Upper half of an exoskeleton's right thigh. Datum: hip axis; x forward, y up, z outward from the face on which the lower half slides.
- Hip drive: 80 mm spigot, eight M4 on 88 mm, first at 22.5°. Two 5 mm stop pins at radius 55.2, 20° either side of straight down. Read head 13 × 7 at y −52, M2.5 at (±4.5, −61.5).
- Two circuit boards 80 × 68 at y −139 and −211, holes 72 × 60. They shed heat downward; converter pins at x ±31, 15 below each centre.
- Cable duct: mouth 26 × 33 at y −84.5, screws (±19, −76).
- Lower half: M6 clamps at (±44, −259), 6 mm shoulder bolts at (±44, −222).
- Knee drum: radius 59 at (0, −320) when shortest, z 0.5 to 23.
- Cover: from z 32; side screws at y −20, −115, −210, z 26.5.
- Harness gland, M12: rear, y −55, z 19.5; must lift out wired.
- Load: 82 N m about the hip. 60 a year.

One open tray can carry the drive, house the boards and slide on the lower half. I mill it from 7075, from both sides, and drill the side holes in a jig. The walls are 3 mm thick and reach up to z 32, and the floor is 6 mm.

The floor also grips the stop pins. At 82 N m one pin takes 82/0.0552 = 1.5 kN, which is 50 MPa over 5 × 6 mm on average. But the pin stands 4 mm out of the sliding face, and the hip's drum pushes on it there, 5.25 mm from the floor's middle. That tilts the pin in its hole, and the pressure peaks at the sliding face with 50 × (1 + 6 × 5.25/6), or about 310 MPa. 7075-T6 yields at about 500, so the hole holds.

The outline is 120 mm wide, round at the hip, and its body ends at y −260, just above the knee drum. The lower clamps lie outside the body's rounded corners, so the floor runs on there as two ears, 7 mm thick, with a hollow between them that follows the drum.

Wells 2.5 mm deep under the boards take pads that lead heat into the floor. Deeper pockets, 4 mm, clear the converters' pins. The gland's slot is open at the top, so a finished harness drops in. Counterbores sink the clamp and guide heads.

The model, in FreeCAD:

```python
"""Thigh housing right."""

import math
import FreeCAD as App
import Part
from FreeCAD import Vector

THIGH_RANGE = (320, 470)
CLEAR = {2.5: 2.9, 3: 3.4, 4: 4.5, 5: 5.5, 6: 6.6, 8: 9}
LEAD_IN = 0.4
PRESS = 0.02
FLOOR = 6  # of both thigh frames
GEAR_SEAT_D = 80
DRIVE_PCD = 88
DRIVE_SCREWS = 8
DRUM_R = 59
STOP_PIN = (5, 10)
STOP_R = 55.2
STOP_SPREAD = 20
READER, READER_Y, READER_SCREWS = (13, 7), -52, [(-4.5, -61.5), (4.5, -61.5)]
HOUSING_R, HOUSING_END, HOUSING_CORNER, HOUSING_H, HOUSING_WALL = 60, -260, 45, 32, 3
EAR_T = 7
EAR_R = 10
EAR_SEAT = 3.6
EAR_COUNTERBORE = 11.5
COVER_SCREW_YS, COVER_SCREW_Z, COVER_SCREW_MOUTH = (-20, -115, -210), 26.5, 4
THIGH_SLOT_X = 44
THIGH_CLAMP_Y = -259
THIGH_GUIDE_Y = -222
GUIDE_BOLT = (6, 10)
GUIDE_PLAY = 0.25
THIGH_GLAND, GLAND_SLOT = (-55, 19.5), 12.3  # the glands drop into open slots, with the finished harness in them
SERVO_BOARD, SERVO_HOLES, SERVO_YS = (80, 68), (72, 60), (-139, -211)
SERVO_WELL = 2.5
PIN_WELL, PIN_WELL_AT = (11, 14, 4), (31.2, -15)  # leaves 1.5 under the converters' pins
DUCT_W = 30
DUCT_FOOT = (-66, -103)
DUCT_WALL = 2
DUCT_SCREWS = [(-19, -76), (19, -76)]


def polar(r, angle, centre=(0, 0)):
    return centre[0] + r * math.cos(math.radians(angle)), centre[1] + r * math.sin(math.radians(angle))


def bolt_circle(d, count, start=0):
    return [polar(d / 2, start + k * 360 / count) for k in range(count)]


def corners(size, centre=(0, 0)):
    return [(centre[0] + i * size[0] / 2, centre[1] + j * size[1] / 2) for i in (-1, 1) for j in (-1, 1)]


def outline(circles, z=0):
    """The face inside a taut line round circles (x, y, r): to the left where r is positive, to the right where it is negative."""
    count = len(circles)
    sides = []
    for k in range(count):
        (x0, y0, r0), (x1, y1, r1) = circles[k], circles[(k + 1) % count]
        sides.append(math.degrees(math.atan2(y1 - y0, x1 - x0) + math.asin((r0 - r1) / math.hypot(x1 - x0, y1 - y0))) - 90)
    edges = []
    for k in range(count):
        x0, y0, r0 = circles[k]
        x1, y1, r1 = circles[(k + 1) % count]
        side, following = sides[k], sides[(k + 1) % count]
        if r1 > 0:
            middle = side + (following - side) % 360 / 2
        else:
            middle = side - (side - following) % 360 / 2
        start = Vector(*polar(r0, side, (x0, y0)), z)
        end, through, leave = [Vector(*polar(r1, angle, (x1, y1)), z) for angle in (side, middle, following)]
        edges.append(Part.LineSegment(start, end).toShape())
        edges.append(Part.Arc(end, through, leave).toShape())
    return Part.Face(Part.Wire(edges))


def prism(circles, z0, z1):
    return outline(circles, z0).extrude(Vector(0, 0, z1 - z0))


def rounded_box(size, r, centre, z0, z1):
    x, y = size[0] / 2 - r, size[1] / 2 - r
    return prism([(centre[0] + i * x, centre[1] + j * y, r) for i, j in ((-1, -1), (1, -1), (1, 1), (-1, 1))], z0, z1)


def holes(spots, d, z0, z1):
    return [Part.makeCylinder(d / 2, z1 - z0, Vector(x, y, z0)) for x, y in spots]


def countersink(d, top, spot, way):
    """Cone of 90 degrees from a hole d to top, in a face at spot that looks along way."""
    return Part.makeCone(top / 2, d / 2, (top - d) / 2, spot, way * -1)


AXIS = [(0, 0)]
DRIVE_HOLES = bolt_circle(DRIVE_PCD, DRIVE_SCREWS, 180 / DRIVE_SCREWS)
STOP_PINS = [polar(STOP_R, -90 + way * STOP_SPREAD) for way in (-1, 1)]


def drive_seat(frame):
    """What a drive needs in a thigh frame's floor; -Y points to the middle of the thigh."""
    frame = frame.cut(holes(AXIS, GEAR_SEAT_D, 0, FLOOR))
    frame = frame.cut(countersink(GEAR_SEAT_D, GEAR_SEAT_D + 2 * LEAD_IN, Vector(0, 0, FLOOR), Vector(0, 0, 1)))
    frame = frame.cut(holes(DRIVE_HOLES, 4, 0, FLOOR))
    frame = frame.cut(holes(STOP_PINS, STOP_PIN[0] - PRESS, 0, FLOOR))
    frame = frame.cut(holes(READER_SCREWS, 2.5, 0, FLOOR))
    window = rounded_box((READER[0] + 3, READER[1] + 1), 2.5, (0, READER_Y), 0, FLOOR)
    return frame.cut(window)


def housing_outline(inset=0):
    x, y = HOUSING_R - HOUSING_CORNER, HOUSING_END + HOUSING_CORNER
    return [(0, 0, HOUSING_R - inset), (-x, y, HOUSING_CORNER - inset), (x, y, HOUSING_CORNER - inset)]


COVER_SCREWS = [(y, COVER_SCREW_Z) for y in COVER_SCREW_YS]
THIGH_CLAMPS = [(x, THIGH_CLAMP_Y) for x in (-THIGH_SLOT_X, THIGH_SLOT_X)]
THIGH_GUIDES = [(x, THIGH_GUIDE_Y) for x in (-THIGH_SLOT_X, THIGH_SLOT_X)]
GUIDE_SEAT = GUIDE_BOLT[1] - FLOOR - GUIDE_PLAY
DUCT_MOUTH, DUCT_MOUTH_Y = (DUCT_W - 2 * DUCT_WALL, DUCT_FOOT[0] - DUCT_FOOT[1] - 2 * DUCT_WALL), sum(DUCT_FOOT) / 2


def make_thigh_housing_right():
    inner = HOUSING_R - HOUSING_WALL
    # floor, with two ears that clear the knee drum at the shortest setting
    housing = prism([(0, 0, HOUSING_R), (-20, -228, HOUSING_R - 20), (*THIGH_CLAMPS[0], EAR_R), (0, -THIGH_RANGE[0] - 1, -DRUM_R - 1.5), (*THIGH_CLAMPS[1], EAR_R), (20, -228, HOUSING_R - 20)], 0, EAR_T)
    housing = housing.fuse(prism(housing_outline(), 0, HOUSING_H)).removeSplitter()
    housing = housing.cut(prism(housing_outline(HOUSING_WALL), FLOOR, FLOOR + HOUSING_H))
    housing = drive_seat(housing)
    for y in SERVO_YS:  # wells under the servo boards
        for size in ((SERVO_HOLES[0] + 2, SERVO_HOLES[1] - 10), (SERVO_HOLES[0] - 10, SERVO_BOARD[1] + 1)):
            housing = housing.cut(rounded_box(size, 7, (0, y), FLOOR - SERVO_WELL, FLOOR))
    r, reach = PIN_WELL[0] / 2, (PIN_WELL[1] - PIN_WELL[0]) / 2
    for x, y in [(way * PIN_WELL_AT[0], y + PIN_WELL_AT[1]) for y in SERVO_YS for way in (-1, 1)]:
        housing = housing.cut(prism([(x, y - reach, r), (x, y + reach, r)], FLOOR - PIN_WELL[2], FLOOR))
    housing = housing.cut(rounded_box(DUCT_MOUTH, 7, (0, DUCT_MOUTH_Y), 0, FLOOR))
    housing = housing.cut(holes([spot for y in SERVO_YS for spot in corners(SERVO_HOLES, (0, y))], 3, 0, FLOOR))
    housing = housing.cut(holes(DUCT_SCREWS, CLEAR[3], 0, FLOOR))
    housing = housing.cut(holes(THIGH_GUIDES, GUIDE_BOLT[0], 0, FLOOR))
    housing = housing.cut(holes(THIGH_GUIDES, EAR_COUNTERBORE, GUIDE_SEAT, FLOOR))
    housing = housing.cut(holes(THIGH_CLAMPS, CLEAR[6], 0, EAR_T))
    housing = housing.cut(holes(THIGH_CLAMPS, EAR_COUNTERBORE, EAR_SEAT, EAR_T))
    for way in (-1, 1):
        out = Vector(way, 0, 0)
        for y, z in COVER_SCREWS:
            housing = housing.cut(Part.makeCylinder(CLEAR[3] / 2, HOUSING_WALL, Vector(way * inner, y, z), out))
            housing = housing.cut(countersink(CLEAR[3], COVER_SCREW_MOUTH, Vector(way * HOUSING_R, y, z), out))
    slot_corner = Vector(-HOUSING_R - 1.5 * HOUSING_WALL, THIGH_GLAND[0] - GLAND_SLOT / 2, THIGH_GLAND[1] - GLAND_SLOT / 2)
    housing = housing.cut(Part.makeBox(3 * HOUSING_WALL, GLAND_SLOT, HOUSING_H, slot_corner))
    return housing.removeSplitter()


result = make_thigh_housing_right()
Part.show(result)
```
